- Holds the upper ends of eight lamps in a robot's conical head, and the head's cap. 100 a year.
- Datum: head's axis, at the tops of four pillars; bearings from the front, mm.
- Pillars: M4 threads, radius 54, at 22.5° and every 90° on.
- Cap: M4 screws from above, radius 54, at 67.5° and every 90° on; 100 N from a hand.
- Lamps: every 45° from 0°, leaning inward 1 in 10 toward the top; each axis passes radius 94 about 5 above the datum.
- Round each lamp hangs a tube 33 across, with a flange 37 across and 1 thick.
- A lamp holder snaps over each flange and round the seat's two sides, 48 apart. Its hooks close 4.1 below the flange's top.
- Lamp leads pass down at radius 31.
- The cap's inside radius is 116. Strong ultraviolet nearby.

Every lamp leans, so every seat must tilt to stay square to it. A flat plate with eight loose wedges would mean many pieces. Instead one 3 mm sheet of aluminium 5052 is cut as an octagon with eight leaves, and each leaf is bent up by the same 1 in 10 at radius 70.

The leaves are 48 mm wide, because the holders hook round their sides. With the 1 mm flange on top, the 3 mm sheet leaves the hooks 0.1 mm of play.

Each leaf has a hole of 33.3 mm for the lamp's tube. The leaf ends at radius 108, inside the cap, so the hole breaks out of its tip. I open it to a mouth 27 mm wide, which removes the thin horns yet still holds a 33 mm tube.

A 76 mm hole in the middle passes the leads. Round it are four plain holes for the pillars and four for clinch nuts under the cap's screws.

The model, in CadQuery:

```python
"""Crown. Eight leaves, each square to its lamp, carry the sleeves and the upper holders. With the cap's lid off and its holder unlatched, a lamp is raised by 40, its lower end is swung out through a slot in the robot's skin, and it is drawn down."""

import math
import cadquery as cq

LUG_T = 3.04
RING_T = 9.53
CLEAR = {2: 2.4, 3: 3.4, 4: 4.5, 5: 5.5, 6: 6.6, 8: 9, 10: 11}
CLINCH = {3: (4.2, 6.3, 1.5), 4: (5.4, 7.9, 2)}  # hole, body across, body high
CONE_R = 245
TAPER = 0.1
LEAN = math.atan(TAPER)
COS, SIN = math.cos(LEAN), math.sin(LEAN)
LAMP_BEARINGS = [45 * k for k in range(8)]
RIB_BEARINGS = [b + 22.5 for b in LAMP_BEARINGS]
LAMP_DEPTH = 28
SOCKET_SEAT_W = 48
SLEEVE_D = 33
HEAD_RING_Z = 1175.5
HEAD_RING_TOP = HEAD_RING_Z + RING_T
PILLAR_R, PILLAR_L = 54, 40
CROWN_Z, CROWN_R, CROWN_BORE, CROWN_MOUTH = HEAD_RING_TOP + PILLAR_L, (66, 70, 108), 38, 27  # hub, bend, tip
PILLAR_BEARINGS, CAP_BEARINGS = RIB_BEARINGS[::2], RIB_BEARINGS[1::2]


def polar(r, bearing):
    return (r * math.sin(math.radians(bearing)), -r * math.cos(math.radians(bearing)))


def cone_r(z, depth=0.0):
    """Radius at that height of the cone that lies so deep under the tower's skin."""
    return CONE_R - TAPER * z - depth / COS


def on_lamp_axis(r, z):
    """Where the front lamp's axis meets a seat that rises outward from radius r at height z, as radius and height."""
    height = (z + (cone_r(0, LAMP_DEPTH) - r) * TAPER) / (1 + TAPER**2)
    return cone_r(height, LAMP_DEPTH), height


hub, bend, tip = CROWN_R
seat_r, seat_z = on_lamp_axis(bend - LUG_T * math.tan(LEAN / 2), CROWN_Z + LUG_T)

# front leaf: bent sheet with an inside radius of LUG_T
back = 2 * LUG_T * math.tan(LEAN / 2)
rise = (tip - bend) * TAPER
leave = (bend + back * COS, back * SIN)
leaf = (
    cq.Workplane(cq.Plane(origin=(0, 0, 0), xDir=(0, -1, 0), normal=(-1, 0, 0)))
    .moveTo(hub - 2, 0)
    .lineTo(bend - back, 0)
    .tangentArcPoint(leave, relative=False)
    .lineTo(tip, rise)
    .lineTo(tip - LUG_T * SIN, rise + LUG_T * COS)
    .lineTo(leave[0] - LUG_T * SIN, leave[1] + LUG_T * COS)
    .tangentArcPoint((bend - back, LUG_T), relative=False)
    .lineTo(hub - 2, LUG_T)
    .close()
    .extrude(SOCKET_SEAT_W / 2, both=True)
)

# sleeve hole and its mouth
seat = cq.Plane(origin=(0, -seat_r, seat_z - CROWN_Z), xDir=(1, 0, 0), normal=(0, SIN, COS))
mouth = (
    cq.Workplane(seat)
    .circle(SLEEVE_D / 2 + 0.15)
    .extrude(-2 * LUG_T)
    .moveTo(0, -SLEEVE_D / 2)
    .rect(CROWN_MOUTH, SLEEVE_D)
    .extrude(-2 * LUG_T)
)
leaf = leaf.cut(mouth).faces("<Y").edges("not |X").fillet(3)

crown = (
    cq.Workplane("XY")
    .polygon(8, 2 * hub / math.cos(math.pi / 8))
    .circle(CROWN_BORE)
    .extrude(LUG_T)
    .rotate((0, 0, 0), (0, 0, 1), 22.5)
)
for b in LAMP_BEARINGS:
    crown = crown.union(leaf.rotate((0, 0, 0), (0, 0, 1), b))

drills = (
    cq.Workplane("XY")
    .pushPoints([polar(PILLAR_R, b) for b in PILLAR_BEARINGS])
    .circle(CLEAR[4] / 2)
    .pushPoints([polar(PILLAR_R, b) for b in CAP_BEARINGS])
    .circle(CLINCH[4][0] / 2)
    .extrude(2 * LUG_T, both=True)
)

result = crown.cut(drills)
```
